We need the hub of a robot cleaner's driven wheel, 120,000 a year. Distances run outboard along the axle, from the gearbox's inboard face, in mm.
- Axle: hexagon 5 across flats from 27.5 to 33.8, with an M3 thread in its end. An M3 × 8 screw holds the wheel.
- Tyre: soft, moulded onto the hub, 62 outside and 52 inside, from 22 to 38.
- Gearbox cover: face at 20.8, a boss of radius 6.8 out to 26.2, and a ring of radius 10.2 to 11.6 out to 24.4. None of it may touch.
- Loads: 100 N radially at 30, and 0.4 N·m of peak torque both ways.
- Floors bring hair, which must not wind its way to the bearing inside the boss.

Torque has to pass from a small steel hexagon into plastic, so the socket runs about 6 mm along it, with 0.15 mm of play across flats at its mouth. The neck round it is 9.2 mm at its root, which leaves at least 1.5 mm of wall at the corners.

ABS is stiff enough and is injection moulded in a simple two-part mould, parted at the web. That web is 1.8 mm thick and lies near the outer side, so the hub reaches over the gearbox's boss. Six ribs, 1.3 mm thick and 6 deep, stiffen it out to the rim. The screw clamps the web against the axle's end.

Against hair, a ring of radius 7.6 to 9.2 reaches inboard to 22.4. It turns between the cover's boss and ring with at least 0.8 mm on each side. The rim is a plain cylinder of 52 mm, which the tyre covers over its full width.

The part in build123d (millimetres):

```python
"""Wheel hub."""

import math
from build123d import *

DRAFT = 0.6
COVE, RIB_ROOT = 0.9, 0.5  # radii of the inside corners between walls, and at the roots of ribs and thin walls
RADIUS = 160
TRACK = 247
WHEEL_W = 16
RIM_D = 52
ARM_X = 93.5
WHEEL_MID = TRACK / 2 - ARM_X
AXLE_HEX = 5
AXLE_STEPS = (4.5, 9.5, 27.5, 33.8)  # tail, the gear's seat, hexagon, end


def sin(angle):
    return math.sin(math.radians(angle))


def cos(angle):
    return math.cos(math.radians(angle))


def lean(height, angle=DRAFT):
    return abs(height) * math.tan(math.radians(angle))


def shape(points, corner=0):
    """A closed outline. A point of four numbers is reached by an arc through its last two."""
    legs = zip(points, [*points[1:], points[0]])
    face = Face(Wire([Edge.make_three_point_arc(a[:2], b[2:], b[:2]) if len(b) == 4 else Edge.make_line(a[:2], b) for a, b in legs]))
    return face.fillet_2d(corner, face.vertices()) if corner else face


def rect(x0, x1, y0, y1, corner=0):
    return shape([(x0, y0), (x1, y0), (x1, y1), (x0, y1)], corner)


def plate(width, length, corner=0, at=(0, 0)):
    return rect(at[0] - width / 2, at[0] + width / 2, at[1] - length / 2, at[1] + length / 2, corner)


def drafted(face, z0, z1, draft=DRAFT):
    """The face raised or sunk from z0, where it is widest, to z1."""
    face, rise = face if face.normal_at().Z > 0 else -face, (0, 0, abs(z1 - z0))
    solid = Solid.extrude_taper(face, rise, draft) if draft else Solid.extrude(face, rise)
    return Pos(0, 0, z0) * (solid if (solid.center().Z > 0) == (z1 > z0) else solid.mirror(Plane.XY))


def level_edges(solid, z):
    return solid.edges().filter_by(lambda edge: all(abs((edge @ t).Z - z) < 0.005 for t in (0, 0.4, 1)))


def blended(face, z0, z1, draft=DRAFT, end=0, root=0):
    """As drafted, with its edges at z1 rounded (end), and a fillet to the face that it stands on at z0 (root)."""
    solid = drafted(face, z0, z1, draft)
    if end:
        solid = solid.fillet(end, level_edges(solid, z1))
    if root:
        ground = drafted(plate(4 * RADIUS, 4 * RADIUS), z0, 2 * z0 - z1, 0)
        standing = solid + ground
        solid = standing.fillet(root, level_edges(standing, z0).filter_by(lambda edge: edge.length < 4 * RADIUS - 1)) - ground
    return solid


def pad(faces, z0, z1, draft=DRAFT, on=Plane.XY, mode=Mode.ADD, **radii):
    add([on.location * blended(face, z0, z1, draft, **radii) for face in (faces if isinstance(faces, list) else [faces])], mode=mode)


def pocket(faces, z0, z1, draft=DRAFT, on=Plane.XY, **radii):
    pad(faces, z0, z1, draft, on, Mode.SUBTRACT, **radii)


def posts(points, d, z0, z1, draft=DRAFT, on=Plane.XY, mode=Mode.ADD):
    high = abs(z1 - z0)
    feet = [Plane((*p, z0), z_dir=(0, 0, z1 - z0)) for p in points]
    add([on.location * (Solid.make_cone(d / 2, d / 2 - lean(high, draft), high, foot) if draft else Solid.make_cylinder(d / 2, high, foot)) for foot in feet], mode=mode)


def turned(section, arc=180, at=(0, 0)):
    """A section of (r, z) points turned about an upright axis, arc degrees each way from the front."""
    return Pos(*at) * Rot(0, 0, -90 - arc) * Solid.revolve(Plane.XZ * shape(section), 2 * arc, Axis.Z)


def turn(section, arc=180, mode=Mode.ADD):
    add(turned(section, arc), mode=mode)


CENTRE = [(0, 0)]


def hexagon(across):
    return shape([(across / math.sqrt(3) * cos(a), across / math.sqrt(3) * sin(a)) for a in range(0, 360, 60)])


inner, outer, (_, _, neck, web) = WHEEL_MID - WHEEL_W / 2, WHEEL_MID + WHEEL_W / 2, AXLE_STEPS
rim = RIM_D / 2
with BuildPart() as hub:
    turn([(1.6, web), (rim - 1.8, web), (rim - 1.6, inner), (rim - 0.2, inner), (rim, web), (rim, web + 1.8), (rim - 0.05, outer), (rim - 1.7, outer), (rim - 1.8, web + 1.8), (1.6, web + 1.8)])
    turn([(7.6, web), (7.8, inner + 0.4), (9, inner + 0.4), (9.2, web)])  # labyrinth ring
    posts(CENTRE, 9.2, web, neck + 0.2)
    pad([Rot(0, 0, a) * rect(8.6, rim - 1, -0.65, 0.65) for a in range(0, 360, 60)], web, web - 6)
    turn([(4, web + 1.8), (4.1, outer), (5.3, outer), (5.4, web + 1.8)])
    within = lambda edge: 3 < math.hypot((edge @ 0.5).X, (edge @ 0.5).Y) < rim - 1
    rib_ends = hub.edges().filter_by(within).filter_by_position(Axis.Z, web - 3.5, web - 2.5).filter_by(lambda edge: 5.5 < edge.length < 6.5 and math.hypot((edge @ 0.5).X, (edge @ 0.5).Y) > 6)
    fillet(level_edges(hub, web).filter_by(within) + rib_ends, RIB_ROOT)
    fillet(level_edges(hub, web + 1.8).filter_by(within), COVE)
    pocket(hexagon(AXLE_HEX + 0.15), neck + 0.2, web)

result = hub.part
```
